The last motor of a welding robot gets its 5 mm lead through the wrist's bend joint, and the lead must not touch the reducer's hollow shaft, which spins there at up to 3,500 rpm. Design the sleeve that turns with the wrist and guards the lead. From the floor of its seat in the wrist housing, the seat is 12 mm H7 for 11 mm, with an M4 set screw at 5 mm; the spinning shaft, 13 mm in bore, runs from 12 to 58.6 mm; and a 2 mm aluminium disc with a 16 mm bore, to which the lead is tied before it coils up, must be held for good with its outer face at 63 mm. The coil pulls with less than 10 N. Annual quantity: 1,200.

Between a 5 mm lead and a 13 mm spinning bore there are only 4 mm a side. I give 1.5 mm to the lead's room, 2 mm to the wall and 0.5 mm to the running gap: bore 8, outside 11.96 mm. The same outside diameter slides into the 12 mm seat, where the set screw holds it.

The tube is 63 mm long. An 18 mm shoulder, 1 mm thick, starts at 60 mm, so it stays 1.4 mm clear of the shaft's end. The disc drops over a 15.96 mm seat against that shoulder, which sets it square and in its place for welding.

6061-T6 welds to the aluminium disc, turns cleanly and weighs little on the wrist. The tube is turned from bar and left bare for the weld.

The lead bends sharply as it leaves for its coil, so the bore flares to 13 mm over the last 4 mm.

CAD program (build123d, mm):

```python
"""J5 cable tube."""

import math
from collections import namedtuple
from build123d import *

STOCK = 3  # left on cast faces that are machined
PLAY = 0.04  # a spigot is so much under its H7 seat
LEAD_IN = 0.5
PITCH = {3: 0.5, 4: 0.7, 5: 0.8, 6: 1, 8: 1.25, 10: 1.5, 12: 1.75, 16: 2, 20: 2.5}  # ISO 261
DRILL_POINT = 140
J5_TUBE_SIZE = (8, 12)
J5_TUBE_ENDS = (-27, -90)


def oblong(x0, x1, y0, y1, r):
    return [(x0 + r, y0 + r, r), (x1 - r, y0 + r, r), (x1 - r, y1 - r, r), (x0 + r, y1 - r, r)]


def places(plane, points=((0, 0),), lift=0):
    return [plane.location * Pos(x, y, lift) for x, y in points]


CENTRE = [(0, 0)]
Facing = namedtuple("Facing", "plane span high corner", defaults=(STOCK + 1, 1))  # an open face
Pocket = namedtuple("Pocket", "plane span high corner")  # a floor between walls
Seat = namedtuple("Seat", "plane d depth at lead above slope", defaults=(CENTRE, LEAD_IN, 0, 45))  # a bored seat with its lead-in
Groove = namedtuple("Groove", "plane d wide")  # inside a seat, half its width to each side of the plane


def tangents(corners):
    """The straight stretches of an outline that runs anticlockwise round circles (x, y, radius); a negative radius is a hollow corner."""
    lines = []
    for (x0, y0, r0), (x1, y1, r1) in zip(corners, corners[1:] + corners[:1]):
        a = math.atan2(y1 - y0, x1 - x0) - math.acos((r0 - r1) / math.hypot(x1 - x0, y1 - y0))
        lines.append(((x0 + r0 * math.cos(a), y0 + r0 * math.sin(a)), (x1 + r1 * math.cos(a), y1 + r1 * math.sin(a))))
    return lines


def outline(corners, plane=Plane.XY, grow=0):
    """The face inside that outline, grown all round."""
    lines = tangents([(x, y, r + grow) for x, y, r in corners])
    with BuildSketch(plane) as sketch:
        with BuildLine():
            for (a, b), (c, _) in zip(lines, lines[1:] + lines[:1]):
                Line(a, b)
                TangentArc(b, c, tangent=Vector(b) - Vector(a))
        make_face()
    return sketch.sketch.face()


def prism(corners, plane, high, grow=0, mode=Mode.ADD):
    extrude(outline(corners, plane, grow), high, dir=plane.z_dir, mode=mode)


def spun(profile, plane=Plane.XY, mode=Mode.ADD):
    """Revolves a profile of (radius, height) about the plane's normal; a third number rounds that corner."""
    with BuildSketch(Plane(plane.origin, x_dir=plane.x_dir, z_dir=-plane.y_dir)) as sketch:
        with BuildLine():
            Polyline(*[p[:2] for p in profile], close=True)
        make_face()
        for r, z, radius in (p for p in profile if len(p) > 2):
            fillet(sketch.vertices().sort_by_distance((r, z, 0))[0], radius)
    revolve(sketch.sketch.faces(), Axis(plane.origin, plane.z_dir), mode=mode)


def rods(plane, points, d, high, mode=Mode.ADD):
    """Round bosses, or plain holes, from the plane along its normal."""
    with BuildSketch(plane) as sketch:
        with Locations(*points):
            Circle(d / 2)
    extrude(sketch.sketch, high, dir=plane.z_dir, mode=mode)


def drilled_depth(hole):
    """A tap needs three pitches of hole under the thread, a machine reamer 2 mm."""
    return hole.depth + {"tap": 3 * PITCH.get(hole.d, 0), "ream": 2, "hand ream": 0.5}.get(hole.kind, 0)


def drill_size(hole):
    return round(hole.d - {"tap": PITCH.get(hole.d, 0), "ream": 0.2, "hand ream": 0.2}.get(hole.kind, 0), 2)


def machine(cuts):
    """Takes the machined faces, seats and holes out of the piece."""
    for cut in cuts:
        if isinstance(cut, (Facing, Pocket)):
            prism(oblong(*cut.span, cut.corner), cut.plane, cut.high, mode=Mode.SUBTRACT)
            continue
        if isinstance(cut, Groove):
            rods(cut.plane.offset(-cut.wide / 2), CENTRE, cut.d, cut.wide, Mode.SUBTRACT)
            continue
        r = cut.d / 2
        if isinstance(cut, Seat):
            mouth = [(r, -cut.lead / math.tan(math.radians(cut.slope))), (r + cut.lead, 0), (r + cut.lead, cut.above)] if cut.lead else [(r, cut.above)]
            profile = [(0, -cut.depth), (r, -cut.depth), *mouth, (0, cut.above)]
        else:
            core, deep = drill_size(cut) / 2, drilled_depth(cut)
            point = 0 if cut.kind == "sink" else core / math.tan(math.radians(DRILL_POINT / 2))
            profile = [(0, -deep - point), (core, -deep), (core, -cut.depth), (r, -cut.depth), (r, cut.above), (0, cut.above)]
        with BuildPart() as cutter:
            spun(list(dict.fromkeys(profile)))
        add([place * cutter.part for place in places(cut.plane, cut.at)], mode=Mode.SUBTRACT)


def broken(profile, edge):
    """The profile, which runs anticlockwise, with a chamfer on each square outside corner."""
    points = []
    for before, corner, after in zip(profile[-1:] + profile, profile, profile[1:] + profile[:1]):
        here = Vector(corner)
        a, b = (here - Vector(before)).normalized(), (Vector(after) - here).normalized()
        points += [(p.X, p.Y) for p in (here - a * edge, here + b * edge)] if a.cross(b).Z > 0.999 and here.X else [corner]
    return points


J5_TUBE_LONG = J5_TUBE_ENDS[0] - J5_TUBE_ENDS[1]
COIL_DISC = (62, 2)
DISC_SEAT, DISC_SHOULDER = 16, (18, 1)
J5_TUBE = broken([(J5_TUBE_SIZE[0] / 2, 0), *[((J5_TUBE_SIZE[1] - PLAY) / 2, z) for z in (0, J5_TUBE_LONG - COIL_DISC[1] - DISC_SHOULDER[1])],
                  *[(DISC_SHOULDER[0] / 2, J5_TUBE_LONG - COIL_DISC[1] - z) for z in (DISC_SHOULDER[1], 0)], *[((DISC_SEAT - PLAY) / 2, J5_TUBE_LONG - z) for z in (COIL_DISC[1], 0)],
                  *[(J5_TUBE_SIZE[0] / 2 + flare, J5_TUBE_LONG - z) for flare, z in ((2.5, 0), (0.7, 1.5), (0, 4))]], 0.3)
profile = J5_TUBE
cuts = ()

with BuildPart() as piece:
    spun(profile)
    machine(cuts)

result = piece.part
```
